The horizontal arm of a welding carriage slides through a bracket on the carriage and carries a torch holder. Lengths are in mm from the torch end.

- Bracket and holder have 28 mm bores. The bracket's sleeve is 78 long.
- The bracket's key works from 193 to 493, the holder's from 83 to 183. Both press up from below with 60° vee tongues, must stop the arm rolling, and should stop at those ends.
- Pinions of module 1, 14 teeth and 16 wide drive both slides. Their axes lie 19.3 to one side of the arm's axis.
- Locks press on top.
- A counterweight, 70 long, is centred at 715 and held by a set screw on the pinion side.
- Load near the torch end: 77 N with a knock, 370 from the bracket.
- Spatter; must stay smooth. 3,000 a year.

A round arm fits plain bored sleeves, and a tube saves weight where it would help to tip the carriage. I use drawn S235 tube, 27.94 mm outside and 18 mm inside, cut to 750 mm so that it ends flush with the counterweight.

The rack is cut straight into one side, which saves fitting a separate strip. A flat 1 mm deep runs the whole length. The teeth start below it, so they don't touch the sleeves, and the counterweight's screw seats on it. Under the teeth 1.75 mm of wall remains.

Two vee grooves, 3 mm deep, run along the underside. They are separate and closed, with a drilled hole at each end, so each key stops at its own limits. The top stays plain for the locks. Bending is 77 N × 370 mm = 28 N m, which with the arm's own weight gives about 20 MPa. Plating keeps the arm smooth.

The part in build123d (millimetres):

```python
"""Cross bar, along x: its torch end is at x = -405, the pinion side is +y and the top is +z."""

from collections import namedtuple
from math import pi, radians, tan
from build123d import *

X = Vector(1, 0, 0)
Z = Vector(0, 0, 1)
SIDES = (-1, 1)
PITCH = {3: 0.5, 4: 0.7, 5: 0.8, 6: 1, 8: 1.25, 10: 1.5}  # ISO metric coarse
DRILL_POINT = 140
VEE = 60  # between the flanks of the key grooves
VEE_SLOPE = tan(radians(VEE / 2))
Bore = namedtuple("Bore", "at along d depth kind thread lead", defaults=("drill", 0, 0))
BAR_D = 28
BAR_END = -405
BAR_LENGTH, BAR_BORE = 750, 18
BRACKET_X = 8
HOLDER_X = -312
SLIDE_PLAY = 0.06  # H8/e8
CROSS_RANGE = (-80, 220)
HOLDER_RANGE = (-10, 90)
RACK_FLAT = 1  # the teeth's tips lie this far under the tube's skin
BAR_GAPS = range(-122, 49)
GROOVE_DEPTH, GROOVE_OVERRUN, GROOVE_STOP = 3, 2, (4, 2.4)  # a vee; the drilled holes at its ends stop the key
BAR_GROOVES = [(BRACKET_X - CROSS_RANGE[1], BRACKET_X - CROSS_RANGE[0]), (HOLDER_X + HOLDER_RANGE[0], HOLDER_X + HOLDER_RANGE[1])]
TO_X = Rot(0, 90, 0)


def outline(corners, plane=Plane.XY):
    """A polygon; a corner's third number is its radius."""
    with BuildSketch(plane) as sketch:
        with BuildLine():
            Polyline([c[:2] for c in corners], close=True)
        make_face()
        for u, v, radius in (c for c in corners if len(c) == 3):
            fillet(sketch.vertices().sort_by_distance((u, v, 0))[0], radius)
    return sketch.sketch


def turn(profile, place=Pos(), mode=Mode.ADD):
    """Revolves (radius, z) corners about the z of place."""
    revolve(place * outline(profile, Plane.XZ), Axis.Z.located(place), mode=mode)


def tube_profile(bore, d, z0, z1, edge=0.5):
    inner, outer = bore / 2, d / 2
    skin = [(outer - edge, z0), (outer, z0 + edge), (outer, z1 - edge), (outer - edge, z1)]
    return skin + ([(inner + edge, z1), (inner, z1 - edge), (inner, z0 + edge), (inner + edge, z0)] if bore else [(0, z1), (0, z0)])


def pilot(bore):
    """Diameter and depth of the drill that opens a bore."""
    if bore.kind == "tap":
        return {8: 6.8}.get(bore.d, bore.d - PITCH[bore.d]), bore.depth
    return (bore.d - 0.2, bore.depth + 0.6) if bore.kind == "ream" else (bore.d, bore.depth)


def cut_bores(bores):
    for bore in bores:
        d, depth = pilot(bore)
        r, full = bore.d / 2, bore.thread or bore.depth
        tip = 0 if bore.kind in ("flat", "seat") else d / 2 / tan(radians(DRILL_POINT / 2))
        mouth = [(r + bore.lead, 0), (r, bore.lead)] if bore.lead else [(r, 0)]
        step = [(d / 2, full), (d / 2, depth)] if depth > full else []
        turn([(0, 0), *mouth, (r, full), *step, (0, depth + tip)], Plane(bore.at, z_dir=bore.along).location, Mode.SUBTRACT)


def vee(apex, height, plane):
    return outline([(0, apex), (height * VEE_SLOPE, apex + height), (-height * VEE_SLOPE, apex + height)], plane)


def groove_stops(d, grooves):
    return [Bore((x + s * GROOVE_OVERRUN, 0, -d / 2), Z, *GROOVE_STOP) for groove in grooves for s, x in zip(SIDES, groove)]


def rack_tube(d, bore, ends, gaps, grooves):
    """A tube along x with a module 1 rack on +y and closed key grooves on -z."""
    tips = d / 2 - RACK_FLAT
    turn(tube_profile(bore, d - SLIDE_PLAY, *ends, 1), TO_X)
    mouth, floor = (pi / 4 + rise * tan(radians(20)) for rise in (1, -1.25))
    teeth = [(k * pi + u, v) for k in gaps for u, v in ((-mouth, tips), (-floor, tips - 2.25), (floor, tips - 2.25), (mouth, tips))]
    extrude(outline([(ends[0] - 1, d), (ends[0] - 1, tips), *teeth, (ends[1] + 1, tips), (ends[1] + 1, d)]), d / 2, both=True, mode=Mode.SUBTRACT)
    for start, end in grooves:
        section = vee(GROOVE_DEPTH - d / 2, -GROOVE_DEPTH, Plane.YZ.offset(start - GROOVE_OVERRUN))
        extrude(section, end - start + 2 * GROOVE_OVERRUN, dir=X, mode=Mode.SUBTRACT)
    cut_bores(groove_stops(d, grooves))


BAR_ENDS = (BAR_END, BAR_END + BAR_LENGTH)

with BuildPart() as bar:
    rack_tube(BAR_D, BAR_BORE, BAR_ENDS, BAR_GAPS, BAR_GROOVES)

result = bar.part
```
